A drone's battery pack lies on a 2 mm thick shelf under two straps, and a stop at each end keeps it from sliding out; two a year are needed. The pack weighs 385 g, is 112 mm long, and rests on pads 1 mm above the shelf. Beyond each end of the pack the shelf has three 2.7 mm holes in a row across it, 8 mm apart, 59.5 mm from the pack's middle, and a landing frame stands at 69 mm. If the drone stands on end, one stop holds the whole pack, 3.8 N. The pack is lifted over the stop and slid out for every charge, so it should rise no more than 10 mm.

Only 3.8 N pushes on it, so the size follows from the pack's handling. A block 24 by 6 mm, 7 mm high, overlaps the pack's end by 6 mm and leaves 0.5 mm of play. The top edges have a 1 mm chamfer, so the pack's soft wrapping doesn't catch as it slides over.

Two 2.4 mm pegs with tapered tips drop into the outer holes. They take the push and stop the block from turning. A single tapping screw from below, in the 1.7 mm middle hole, then only has to hold it down.

Powder-printed nylon gives block and pegs in one piece, takes the screw's thread directly, and has no sharp metal edge near a lithium pack.

The model, in FreeCAD:

```python
"""Battery lip."""

import FreeCAD as App
import Part
from FreeCAD import Vector

PLATE = 2
TAB_LEAD_IN = 0.4
PEG_D = 2.4
BATTERY_LIP, LIP_PEG_PITCH = (24, 6, 7), 16


def add_peg(x):
    """A printed peg with a tapered tip, down through a plate."""
    shank = Part.makeCylinder(PEG_D / 2, PLATE - TAB_LEAD_IN, Vector(x, 0, TAB_LEAD_IN - PLATE))
    tip = Part.makeCone(PEG_D / 2 - TAB_LEAD_IN, PEG_D / 2, TAB_LEAD_IN, Vector(x, 0, -PLATE))
    return shank.fuse(tip)


length, width, height = BATTERY_LIP
part = Part.makeBox(length, width, height, Vector(-length / 2, -width / 2, 0))
upright = [e for e in part.Edges if abs(e.CenterOfMass.z - height / 2) < 0.01]
part = part.makeFillet(2, upright)
top = [e for e in part.Edges if e.CenterOfMass.z > height - 0.01]
part = part.makeChamfer(1, top)
part = part.cut(Part.makeCylinder(1.7 / 2, height + 2, Vector(0, 0, -1)))
pegs = [add_peg(x) for x in (-LIP_PEG_PITCH / 2, LIP_PEG_PITCH / 2)]

result = part.multiFuse(pegs).removeSplitter()
Part.show(result)
```
